This part shuts a DN100 water line by turning 90° inside a rubber liner. All positions are from the pipe's axis, along the stem.

The liner's bore is 100 mm, with 5 mm of rubber behind it. Round the stem holes it has flat lands at +47 and -47, 35 mm across, with 8 mm of rubber behind. Aim for a squeeze of 10 to 20% at both places.

The stem is 17.94 mm round. From -13 down to -43 it is a hexagon, 15.9 mm across flats, and it is pushed in from the top. At +27, over one flat, it has a 5.5 mm hole, 6 mm deep. A 5 mm dowel carried by your part must end in that hole, so that the stem can't blow out with 404 N.

Water presses with 16 bar from either side, at up to 70 °C. The stem can apply 139 N m. Expect 365,000 cycles; we build 5,000 a year.

The rim wipes rubber at every cycle, so a coating would wear through. I take solid 316 stainless, investment cast, with the rim turned and polished.

A diameter of 101.5 mm presses 0.75 mm into 5 mm of rubber, or 15%. The hub is 96 mm long and presses 1 mm into each 8 mm land, or 12%. Edges that wipe the liner are rounded to R1.5.

The hub is 28 mm thick, which leaves 5 mm of wall round the stem. Two wings taper from about 9 mm beside it to 5 mm at the rim. Each carries 4.1 kN, centred 15 mm out from the hub: 4,070 x 15 / (96 x 8.7²/6) = 50 MPa, well below 316's yield of about 205.

The hole is drilled 18 mm from the top down to -15, then broached to a 16 mm hexagon. The dowel's hole pierces one wall only and grips it by 0.02 mm, so no hole joins the two sides.

The part in CadQuery (millimetres):

```python
"""Disc."""

import cadquery as cq
import math

NECK_BUSH = (18, 20, 20)
STEM_D = NECK_BUSH[0]
DISC_D, HUB_D, HUB_L, WING_ROOT_T, WING_RIM_T = 101.5, 28, 96, 10, 5  # rim and hub squeeze the rubber by 15 and 12%
RIM_R = 1.5  # every edge that wipes the seat is rounded and polished
HEX = 16
HEX_Y = -15
PIN_D = 5
PIN_Y = 27
PIN_HOLE = PIN_D - 0.02


def drill(d, top, bottom, angle=140):
    """The room that a drill leaves along the stem, from y = top to its full diameter's end at y = bottom."""
    tip = bottom - d / 2 / math.tan(math.radians(angle / 2))
    return (
        cq.Workplane("XY")
        .polyline([(0, top), (0, tip), (d / 2, bottom), (d / 2, top)])
        .close()
        .revolve(360, (0, 0, 0), (0, 1, 0))
    )


def disc_blank():
    """Hub and wings inside the rim's sphere."""
    x, rim, root = DISC_D / 2 + 3, WING_RIM_T / 2, WING_ROOT_T / 2
    hub = cq.Workplane("XZ").circle(HUB_D / 2).extrude(HUB_L / 2, both=True)
    return (
        cq.Workplane("XZ")
        .polyline([(x, rim), (0, root), (-x, rim), (-x, -rim), (0, -root), (x, -rim)])
        .close()
        .extrude(HUB_L / 2, both=True)
        .union(hub)
        .edges("|Y")
        .edges(cq.selectors.BoxSelector((-HUB_D / 2, -1, -HUB_D / 2), (HUB_D / 2, 1, HUB_D / 2)))
        .fillet(6)
        .intersect(cq.Workplane("XY").sphere(DISC_D / 2, direct=(0, 1, 0)))
    )


def disc_casting():
    # the short edges between the rim and the hub's ends, centred on z = 0, stay sharp
    return (
        disc_blank()
        .edges("not |Y")
        .filter(lambda e: abs(e.Center().z) > WING_RIM_T / 2)
        .fillet(RIM_R)
    )


def hub_hexagon():
    return (
        cq.Workplane("XZ")
        .polygon(6, HEX / math.cos(math.pi / 6))
        .extrude(HUB_L)
        .intersect(cq.Workplane("XZ").circle(STEM_D / 2).extrude(HUB_L))
    )


result = (
    disc_casting()
    .cut(hub_hexagon())
    .cut(drill(STEM_D, HUB_L / 2, HEX_Y))
    .cut(cq.Workplane("XY").center(0, PIN_Y).circle(PIN_HOLE / 2).extrude(HUB_D))
)
```
